A warehouse robot steers by the speed difference of two driven wheels and needs a tread for each, on an aluminium rim 132 mm across and 40 mm wide whose axle runs 75 mm above the floor. From the rim's inner edge, three grooves 4 mm wide and 1.5 mm deep start at 4, 13 and 24 mm, and twelve blind holes of 4 mm, 3 mm deep, lie at 35 mm. The tread passes up to 15 N m and scrubs sideways as the robot turns on the spot, carries about 205 N when braking and 440 N at worst, and must clear a wheel arch of 81 mm radius, also when the wheel rises by 4 mm; 2,000 a year are wanted.

Turning on the spot pushes the tread sideways and braking pushes it round, so a plain bonded band would depend on its glue alone. I mould polyurethane straight onto the rim, which stands in the mould. The material fills the three grooves, which hold it sideways, and the twelve holes, which carry torque.

At the rim's surface 15 N m is 227 N. Twelve 4 mm studs have 151 mm² of section, so they see 1.5 MPa even with no help from the bond.

The axle's height sets the outside at 150 mm, so the tread is 9 mm thick and 6 mm clear of the arch, or 2 mm with the wheel right up. It falls by 0.4 mm from the middle to each edge, which favours contact at the middle and so a steady track width for steering. The edges have 3 mm radii.

CAD program (CadQuery, mm):

```python
"""Tyre. Z runs outward along the axle from the robot's middle; the rim's inner edge is at Z = 206."""

import cadquery as cq

WHEEL_R, RIM_R, WHEEL_Y0, WHEEL_Y1 = 75, 66, 206, 246
RIM_GROOVES, RIM_GROOVE_W, RIM_GROOVE_DEPTH = (210, 219, 230), 4, 1.5
RIM_KEYS, RIM_KEY_D, RIM_KEY_DEPTH, RIM_KEY_Y = 12, 4, 3, 241


def turned(points):
    """Revolves about Z; the profile is (radius, z)."""
    return cq.Workplane("XZ").polyline(points).close().revolve(360, (0, 0, 0), (0, 1, 0))


def rim_key():
    """One drilled hole's filling, pointing in from the rim along X."""
    r = RIM_KEY_D / 2
    bottom = RIM_R - RIM_KEY_DEPTH
    tip = bottom - 0.3 * (RIM_KEY_D - 0.2)
    return (
        cq.Workplane("XZ", origin=(0, 0, RIM_KEY_Y))
        .polyline([(RIM_R + 1, 0), (RIM_R + 1, r), (bottom, r), (tip, 0.1), (tip, 0)])
        .close()
        .revolve(360, (0, 0, 0), (1, 0, 0))
    )


middle, crown = (WHEEL_Y0 + WHEEL_Y1) / 2, 0.4
tyre = (
    turned([
        (RIM_R, WHEEL_Y0),
        (WHEEL_R - crown, WHEEL_Y0),
        (WHEEL_R, middle),
        (WHEEL_R - crown, WHEEL_Y1),
        (RIM_R, WHEEL_Y1),
    ])
    .faces("<Z or >Z")
    .edges(cq.selectors.RadiusNthSelector(-1))
    .fillet(3)
)

# The tyre fills grooves that hold it against side scrub, and holes that carry its torque.
for z in RIM_GROOVES:
    inner, outer = RIM_R - RIM_GROOVE_DEPTH, RIM_R + 1
    tyre = tyre.union(
        turned([(inner, z), (outer, z), (outer, z + RIM_GROOVE_W), (inner, z + RIM_GROOVE_W)])
    )
key = rim_key()
for k in range(RIM_KEYS):
    tyre = tyre.union(key.rotate((0, 0, 0), (0, 0, 1), (k + 0.5) * 360 / RIM_KEYS))

result = tyre
```
